Oil-filled hoses on a subsea sensor array must be held on their metal tails for good. The hose is rubber, 22 outside and 16 inside. Measured from the tail's shoulder, which is 26 across, the tail has a collar of 20.8 diameter and 8 long, with a groove 2 wide and 19.8 across its floor, starting 2 from the shoulder. Beyond the collar a 16 mm nipple with three shallow grooves runs on to 34. The oil is at most 1 bar above the sea, which pushes the hose off with about 20 N, but people will also handle it by the hose. It stays in seawater for five years, joined through the steel tail to the station's anodes. Three per station make 90 a year.

The joint is never undone, so a plain 316 ring is turned, slipped over the hose and swaged down. It needs no screws and leaves no gap for the hose to creep out of. The model shows it as swaged. It is turned with a bore of 22.4, to pass the hose, and a lip 21.4 across, to pass the collar. Turned about 27.4 outside and 35 long, it comes to size in the swage; the first few rings will show whether the length needs trimming.

Once swaged it is 26 outside, flush with the tail's shoulder, and 20.8 inside. The hose wall is then squeezed from 3 to (20.8 − 16) / 2 = 2.4, or 20 per cent, and is pressed into the nipple's grooves.

Rubber alone would let the ring slide off with the hose. An inner lip, 1.6 wide and 19.8 across, therefore closes into the collar's groove and locks steel to steel. That contact also ties the ring to the anodes, without which 316 would corrode in the crevice beneath it. A lip exactly as wide as the groove could catch on its edges. At 1.6, centred 3 from the ring's end as the groove is from the shoulder, it has about 0.2 of play on each side. The sleeve is 36 long, so it covers the nipple and runs 2 past its end. The wall is 2.6.

The model, in build123d:

```python
"""Hose sleeve. Swaged over hose and tail; its lip locks in the tail's collar."""

from build123d import *

FITTING_D = 26
SLEEVE_L = 36
SLEEVE_BORE, SLEEVE_LIP_D, SLEEVE_LIP_W, SLEEVE_LIP_Z = 20.8, 19.8, 1.6, 2.2  # as swaged: the hose's wall is squeezed by 20 per cent, and the lip has 0.2 of play on each side in the tail's groove


def turned(points):
    """The half section of a turned piece, from (radius, z) corners."""
    with BuildSketch(Plane.XZ, mode=Mode.PRIVATE) as section:
        Polygon(*points, align=None)
    return section.sketch


def grooves(middles, outside, root, width):
    return [p for z in middles for p in ((outside / 2, z - width / 2), (root / 2, z - width / 2), (root / 2, z + width / 2), (outside / 2, z + width / 2))]


with BuildPart() as sleeve:
    revolve(turned([(FITTING_D / 2, SLEEVE_L), (FITTING_D / 2, 0), (SLEEVE_BORE / 2, 0), *grooves([SLEEVE_LIP_Z + SLEEVE_LIP_W / 2], SLEEVE_BORE, SLEEVE_LIP_D, SLEEVE_LIP_W), (SLEEVE_BORE / 2, SLEEVE_L)]), Axis.Z)

result = sleeve.part
```
